Lower half of a gripper finger's inner link, which folds at a knee. Origin at the root pivot, y toward the finger's far pivot, x outward.
- Root: two bushes for 6 mm bores, one at each side; their shoulders are 15 mm apart.
- Knee at (-0.5, 29.6): a 4 mm pin that must not turn in this link. The upper half's tongue, 8.8 mm over its bushes, swings on it by up to 60°.
- Stop: with the finger straight, the upper half's heel rests on a line from (6.5, 31.8) to (9.6, 31.2).
- A spring strut, 8.5 mm thick, pulls on a 3 mm pin at (2.1, 22.4) and leaves toward -x.
- When folded, the knee enters a channel 16 mm wide.
- Pull along the link in a grip: up to 540 N. Workpieces press on the -x side.
- Yearly: 1,000.

Strut and tongue both need the middle of the link, so it becomes a fork: two 3 mm cheeks with 9 mm between them, 15 mm over all. That leaves 0.5 mm a side in the channel. The cheeks are joined only along the outer back, beyond x = 6 and from y = 11 up. This web leaves the strut's side open, and its upper end forms the heel that meets the upper half across the full width.

I mill it from 7075 plate. Outline, fork and holes are cut from one side, which keeps the bores of both cheeks in line. Each cheek carries 270 N. At the knee, where the pin's head is let in, about 8 mm² remains, so the stress is near 35 MPa. Just below the web it is higher. There a cheek is 8 mm wide and 3 mm thick, and the pull runs along its inner edge, 4 mm from its middle: 11 MPa of pull and 34 MPa of bending make 45 MPa. 7075 bears that easily; the strong alloy is there for crashes.

One cheek has a flatted pocket, 1.2 mm deep, that stops the knee pin from turning. The other has a countersink for its screw, so nothing stands out at the knee to catch in the channel.

The model, in build123d:

```python
"""Lower finger link."""

import math
from build123d import *

END_FLOAT = 0.15
FLAT_HEAD = {2.5: 5.6, 3: 6.72}
LINK = 58.5
KNEE, STRUT_PIN = Vector(-0.5, 29.6), Vector(2.1, 22.4)  # knee pin and strut pin, from the root pivot
INNER_W, FORK_W, INNER_EYE_R, KNEE_R, WEB_X, WEB_FROM = 15, 9, 4.25, 3.6, 6, 11
STOP = ((6.5, 31.8), (9.6, 31.2))  # the land on which the heels meet
LOWER_BACK = [(7.7, 10.5, 40), (11.1, 27, 12), (10.2, 31.1, 1)]
LOWER_BELLY = [(-1.1, 24.5, 6), (-1.1, 19, 10), (0.6, 12.5, 10), (-3.8, 1.9)]
INNER_EDGE = 0.3
HEAD_T = 1.2
HEAD_ANGLE = 135
KNEE_PIN = (4, 2.5, (5.4, 4.8, 2), INNER_W / 2)
CLIP_PIN_D = 3
FRAME_IN = 12.8
INNER_ROOT_BUSH = (5, 6, (INNER_W - FORK_W) / 2, 7, FRAME_IN - INNER_W / 2 - END_FLOAT)  # its flange reaches out to the frame


def polar(radius, angle):
    return Vector(radius, 0).rotate(Axis.Z, angle)


def outline(corners, plane=Plane.XY):
    """A face through corners (x, y), (x, y, radius) or (x, y, -chamfer)."""
    if sum(a[0] * b[1] - a[1] * b[0] for a, b in zip(corners, corners[1:] + corners[:1])) < 0:
        corners = corners[::-1]
    points, ends = [Vector(corner[0], corner[1]) for corner in corners], []
    for k, (point, corner) in enumerate(zip(points, corners)):
        size = corner[2] if len(corner) > 2 else 0
        back, on = (points[k - 1] - point).normalized(), (points[(k + 1) % len(points)] - point).normalized()
        half = math.radians(back.get_angle(on)) / 2
        cut = size / math.tan(half) if size > 0 else -size
        crown = point + (back + on).normalized() * size * (1 / math.sin(half) - 1) if size > 0 else None
        ends.append((point + back * cut, crown, point + on * cut))
    edges = []
    for (start, crown, end), (following, _, _) in zip(ends, ends[1:] + ends[:1]):
        if crown is not None:
            edges.append(Edge.make_three_point_arc(start, crown, end))
        elif (end - start).length > 1e-6:
            edges.append(Edge.make_line(start, end))
        if (following - end).length > 1e-6:
            edges.append(Edge.make_line(end, following))
    return plane * Face(Wire(edges))


def outer_edges(part):
    """The outlines of a plate's two faces."""
    faces = part.faces().sort_by(Axis.Z)
    return faces[0].outer_wire().edges() + faces[-1].outer_wire().edges()


def pin_seat(at, pin):
    """A fork's bore for a pivot pin: a countersink for its screw in front, a pocket for its flatted head behind."""
    d, thread, (length, width, corner), half = pin
    with Locations((at.X, at.Y, half)):
        CounterSinkHole(d / 2, FLAT_HEAD[thread] / 2, counter_sink_angle=90)
    pocket = Face(Wire.make_rect(length + 0.1, width + 0.1))
    pocket = Pos(at.X, at.Y, -half) * Rot(0, 0, HEAD_ANGLE) * pocket.fillet_2d(corner + 0.05, pocket.vertices())
    extrude(pocket, HEAD_T, dir=(0, 0, 1), mode=Mode.SUBTRACT)


with BuildSketch() as side:
    boss = [tuple(KNEE + polar(KNEE_R, angle))[:2] for angle in (79, 220)]
    add(outline([tuple(polar(INNER_EYE_R, -17))[:2], *LOWER_BACK[:-1], (*STOP[1], 1), STOP[0], *boss, *LOWER_BELLY]))
    Circle(INNER_EYE_R)
    with Locations(KNEE):
        Circle(KNEE_R)
with BuildSketch() as fork:
    Rectangle(2 * LINK, 2 * LINK)
    with Locations((WEB_X, WEB_FROM)):
        Rectangle(LINK, LINK, align=Align.MIN, mode=Mode.SUBTRACT)
with BuildPart() as link:
    extrude(side.sketch, INNER_W / 2, both=True)
    chamfer(outer_edges(link.part), INNER_EDGE)
    extrude(fork.sketch, FORK_W / 2, both=True, mode=Mode.SUBTRACT)
    Hole(INNER_ROOT_BUSH[1] / 2)
    with Locations(STRUT_PIN):
        Hole(CLIP_PIN_D / 2)
    pin_seat(KNEE, KNEE_PIN)

result = link.part
```
